Two exhaust stacks leave a generator container through its roof, 530 mm either side of the centre line, and the ceiling is left open round them. Between the two openings, this part holds up a pad of rock wool of about 2.5 kg and covers the pad's sides. It is welded between two steel cross members whose faces are 481 mm apart. The roof plate lies 80 mm above the ceiling plane, and the part may not hang below that plane. Each stack has a collar of 340 mm diameter just under the roof plate; keep at least 50 mm away from it, as the gas inside reaches about 490 °C. We build 60 containers a year with one of these in each.

An open-topped channel does both jobs: its floor carries the wool, and its two upright sides cover the wool where it faces the stacks. It is cut from 1.2 mm DC01 and folded twice. At 60 a year that needs no tool, and 2.5 kg of wool asks for no thicker sheet.

The channel is 481 mm long, to meet both cross members for tack welds, and its sides rise the full 80 mm to the roof plate.

The width is the free choice. The collars begin 530 - 170 = 360 mm from the centre line. At 560 mm wide, the channel's sides stand at 280 mm and leave 80 mm of air. A wider channel would hold more wool, but 620 mm would already use up the permitted gap.

The model, in build123d:

```python
"""Middle recess liner."""

from build123d import *

def about(middle, width):
    return (middle - width / 2, middle + width / 2)


LENGTH = 12192
HEIGHT = 2896
CORNER_X = 178
CORNER_Z = 118
CEILING = HEIGHT - CORNER_Z
ROOF = 2858
ROOF_DEEP = ROOF - CEILING
LINER_THICK = 1.2
RIB_PITCH = 205
RIBS = 5
ROOF_PANEL = RIBS * RIB_PITCH
STACK_BAY = (CORNER_X + 3 * ROOF_PANEL, LENGTH - CORNER_X - 8 * ROOF_PANEL)
BOW_WIDE = 80
STACK_Y = 530
RECESS_Y, RECESS_LONG = about(STACK_Y, 500), STACK_BAY[1] - STACK_BAY[0] - BOW_WIDE


def across(x):
    """The plane at x; a sketch on it has y and z, and it looks toward +x."""
    return Plane.YZ.offset(x)


def folded(plane, line, thick, length, radius=None):
    """Bent sheet: line is one face, the metal lies on its left, and the inside radius is one thickness unless given."""
    inner = radius or thick
    turns = [(b[0] - a[0]) * (c[1] - b[1]) - (b[1] - a[1]) * (c[0] - b[0]) for a, b, c in zip(line, line[1:], line[2:])]
    with BuildSketch(plane) as sketch:
        with BuildLine():
            FilletPolyline(*line, radius=[inner + thick if turn > 0 else inner for turn in turns])
            other = beside(line, thick)
            FilletPolyline(*other, radius=[inner if turn > 0 else inner + thick for turn in turns])
            Line(line[0], other[0])
            Line(line[-1], other[-1])
        make_face()
    extrude(sketch.sketch, length, dir=plane.z_dir)


def beside(line, distance):
    """The polyline that runs at a distance on the left of line."""
    normals = [Vector(a[1] - b[1], b[0] - a[0]).normalized() for a, b in zip(line, line[1:])]
    shifts = [(m + n) * (distance / (1 + m.dot(n))) for m, n in zip(normals[:1] + normals, normals + normals[-1:])]
    return [(u + shift.X, v + shift.Y) for (u, v), shift in zip(line, shifts)]


wide = 2 * RECESS_Y[0]

with BuildPart() as part:
    folded(across(-RECESS_LONG / 2), [(-wide / 2, ROOF_DEEP), (-wide / 2, 0), (wide / 2, 0), (wide / 2, ROOF_DEEP)], LINER_THICK, RECESS_LONG)

result = part.part
```
